A robot's head opens like a box, and this upright plate closes one side of the lid and forms half of its hinge. Taking the hinge axis as datum, x forward and z up, it turns on a fixed disc of 7 mm radius and 4 mm thickness in its own plane; the fixed lower side ends at z 0 and is cut away below the disc out to 15.25 mm radius, from straight down to 57° forward, and the lower front wall offers a ledge at x 76 to 80, z -8. It joins an 80 mm long, 4 mm roof whose underside is at z 32, with edge notches 10.15 mm wide at x 20 and 60, and takes 4 x 10 mm tenons of the rear wall at (2, 20) and the front wall at (78, 16); if someone lifts the robot by its lid, this hinge carries 2 N. We need 100 a year, for indoor use.

The hinge disc lies in the plate's own plane, so the hinge can be part of the outline: one laser-cut piece of 4 mm birch plywood and no bought hinge.

A hook of 15 mm radius wraps three quarters of the disc with 0.25 mm of play, so the lid cannot lift off; the plate goes on sideways. The hook's tip swings in the cut-away and stops the lid at 57°. Its ring is 7.75 mm wide. At 2 N on an 11 mm lever, the bending stress is 22 / 40 = 0.6 MPa, which is low for birch.

At the front a finger reaches down to the ledge and stops the lid when shut, leaving a 0.25 mm seam elsewhere. The tenons come right at the plate's ends, so 2 mm lugs close the mortises there. Two T-shaped tabs, 18 mm over a 10 mm neck, grip the roof from above.

The part in build123d (millimetres):

```python
"""Lid side, drawn with x forward and y up; the hinge axis is at x -40, y 36."""

from build123d import *

T = 4  # birch plywood; every notch and mortise follows the sheet's measured thickness
FIT = 0.15  # play of a glued tab in its notch or mortise
SEAM = 0.25  # gap between lid and tub
HEAD, HEAD_H, SPLIT = 80, 72, 36
OUT, IN = HEAD / 2, HEAD / 2 - T  # the walls' faces
CEILING = HEAD_H - T
TEE_NECK, TEE_W, TEE_H, TEE_BEVEL, TEE_AT = 10, 18, 2, 1, 20  # T-shaped tabs that lock the roof
LID_FINGER_Z = 28  # the lid's front corners reach down to here, and rest on the tub front
LID_TENON = 10
LID_FRONT_TENON_Z, LID_REAR_TENON_Z = 52, 56
LUG_OUT, LUG_FRONT, LUG_REAR = 2, (43, 61), (48, 64)  # wood round the lid sides' mortises
DISC_R = 7
HOOK_R = 15


def span(x0, x1, y0, y1, mode=Mode.ADD):
    """A rectangle between limits."""
    with Locations(((x0 + x1) / 2, (y0 + y1) / 2)):
        Rectangle(abs(x1 - x0), abs(y1 - y0), mode=mode)


def mortises(places, w, h):
    """Room for tabs of w by h."""
    with Locations(*places):
        Rectangle(w + FIT, h + FIT, mode=Mode.SUBTRACT)


def holes(places, d):
    with Locations(*places):
        Circle(d / 2, mode=Mode.SUBTRACT)


def tee_tabs(places, root, way):
    """Tabs that pass a sheet and spread over its far face; way is 1 upward, -1 downward."""
    neck = T + FIT / 2
    half = [(TEE_NECK / 2, 0), (TEE_NECK / 2, neck), (TEE_W / 2, neck), (TEE_W / 2, T + TEE_H - TEE_BEVEL), (TEE_W / 2 - TEE_BEVEL, T + TEE_H)]
    with Locations(*[Location((x, root), 90 - 90 * way) for x in places]):
        Polygon(*half, *[(-x, y) for x, y in reversed(half)], align=None)


def lid_wall():
    """A side of the lid, with its hinge hook."""
    with Locations((-OUT, SPLIT)):
        Circle(HOOK_R)
    span(-OUT, 0, 0, SPLIT + SEAM, Mode.SUBTRACT)  # leaves the hook's tip under the hinge
    span(-OUT, OUT, SPLIT + SEAM, CEILING)
    holes([(-OUT, SPLIT)], 2 * (DISC_R + SEAM))
    span(IN + SEAM, OUT, LID_FINGER_Z, SPLIT + SEAM)
    span(OUT, OUT + LUG_OUT, *LUG_FRONT)
    span(-OUT - LUG_OUT, -OUT, *LUG_REAR)
    mortises([(OUT - T / 2, LID_FRONT_TENON_Z), (T / 2 - OUT, LID_REAR_TENON_Z)], T, LID_TENON)
    tee_tabs((-TEE_AT, TEE_AT), CEILING, 1)


with BuildPart() as side:
    with BuildSketch():
        lid_wall()
    extrude(amount=T)

result = side.part
```
